A bronze worm wheel is screwed to each spindle of our rotary table. Two things worry me at its rear face: the screw heads would dig into the bronze, and the spring pins beside them could creep out. Please design one piece that prevents both.

The rear face of the wheel is the datum. On a 70 circle there are eight places, 45° apart. Two opposite ones hold 6 mm spring pins, whose ends lie 0.6 below the face. The other six take M6 cap screws with 10 mm heads, 6 high. The spindle passes through the middle and is 59.8 across there. The next bearing begins 15 behind the face.

The pins carry up to 324 N m between wheel and spindle, so this piece sees only the screws' pressure and whatever pushes a pin outward. It turns at 33 rpm in oil. Four go into each of 40 tables a year.

One flat ring under all six heads does both jobs. A bare M6 head over a 6.6 hole would bear on only π/4 x (10² - 6.6²) = 44 mm² of bronze; hard steel between them spreads that load.

It is laser-cut from hardened spring-steel strip and deburred. A flat ring needs no other shaping, and the strip comes hard enough for the heads.

- **Thickness:** 1.52. With the heads it takes 7.5 of the 15 mm before the bearing.
- **Outside:** 82, which reaches 1 beyond the heads' outer edges.
- **Bore:** 60.2, to slip over the 59.8 spindle.
- **Holes:** six of 6.6 for the screws, and none at the two pins. The closed steel there covers each pin fully, with 1.9 to spare inside and 3 outside, so a pin can move 0.6 and no further.

The model, in build123d:

```python
"""Wheel ring. Spreads the screws' load on the bronze, and shuts the spring pins in"""

from build123d import *

ABOVE, BELOW = (Align.CENTER, Align.CENTER, Align.MIN), (Align.CENTER, Align.CENTER, Align.MAX)
M4 = (4, 0.7)
M5 = (5, 0.8)
M6 = (6, 1)
M8 = (8, 1.25)
CLEAR = {M4: 4.5, M5: 5.5, M6: 6.6, M8: 9}
WHEEL_PCD = 70
WHEEL_SCREW_ANGLES = (45, 90, 135, 225, 270, 315)
WHEEL_RING_D, WHEEL_RING_BORE, WHEEL_RING_T = 82, 60.2, 1.52


def round_about(diameter, angles, z=0):
    """Places on a bolt circle."""
    return [Rot(0, 0, a) * Pos(diameter / 2, 0, z) for a in angles]


def drill(places, diameter, depth):
    with Locations(*places):
        Cylinder(diameter / 2, depth, align=BELOW, mode=Mode.SUBTRACT)


with BuildPart() as ring:
    Cylinder(WHEEL_RING_D / 2, WHEEL_RING_T, align=ABOVE)
    Hole(WHEEL_RING_BORE / 2)
    drill(round_about(WHEEL_PCD, WHEEL_SCREW_ANGLES, WHEEL_RING_T), CLEAR[M6], WHEEL_RING_T)

result = ring.part
```
